Between a cam follower's wheel and the machine's frame sits a fixed disc that keeps wheel and needles on their stud. Measure from the stud's shoulder toward the frame.

- Stud: seat 17.54 mm from 0 to 3.5, root R0.6; shoulder 20.65 mm across. The disc is pushed on from the frame side and must stay put in shipping.
- A nut clamps it between shoulder and frame with 18 kN. The frame's hole is 22.3 mm, 0.76 off centre. The stud's seat must not touch the bushing in that hole.
- Needle ends run on it between 21 and 27 mm diameter, and the wheel's thrust face from 27.6 mm outward, at up to 1,000 rpm.
- The wheel's end lies 3.2 mm beyond its thrust face and must clear the frame by 0.5 mm. Its recess is 33 mm wide.
- A rubber lip, bore 30.8 mm, points toward the frame and rubs at 1.5 to 2.1 mm.
- Greased, indoors; 20,000 a year.

Needles and wheel slide on one face, and the shoulder presses on it with 18,000 N over 54 mm², or 330 MPa. That calls for a hard surface: 16MnCr5, carburised and ground. Turning from tube in one chucking keeps rim, bore and face true to each other.

The thickness follows from the wheel: 3.9 - 3.2 leaves 0.7 mm to the frame. It also covers the 3.5 mm seat with 0.4 to spare, so that only the plate meets the bushing.

The bore is 17.50 mm, 0.04 tight on the seat. A 0.7 mm chamfer at the shoulder end clears the R0.6 root.

The rim is 31 mm, which stretches the lip 0.1 mm a side and leaves 1 mm to the recess. Because the plate enters against a lip that points at it, the rim starts with a 1 mm lead-in at 30 degrees. This begins at 29.8 mm, inside the lip's bore, and ends before the band where the lip rubs.

The part in CadQuery (millimetres):

```python
"""End plate. The face at z = 0 bears on the frame, the other guides the needles."""

from math import radians, tan
import cadquery as cq

edge = 0.3  # small edge breaks
lead_angle = 30  # of the rim's lead-in, from the axis
slope = tan(radians(lead_angle))
rim_d = 31
plate_t = 3.9  # at least 0.7 of it stands proud of the wheel
rim_lead = 1  # eases the seal's lip onto the rim
plate_bore, plate_bore_chamfer = 17.5, 0.7

plate = (
    cq.Workplane("XZ")
    .polyline([
        (plate_bore / 2, 0),
        (rim_d / 2 - edge, 0),
        (rim_d / 2, edge),
        (rim_d / 2, plate_t - rim_lead),
        (rim_d / 2 - rim_lead * slope, plate_t),
        (plate_bore / 2 + plate_bore_chamfer, plate_t),
        (plate_bore / 2, plate_t - plate_bore_chamfer),
    ])
    .close()
    .revolve(360, (0, 0, 0), (0, 1, 0))
)

result = plate
```
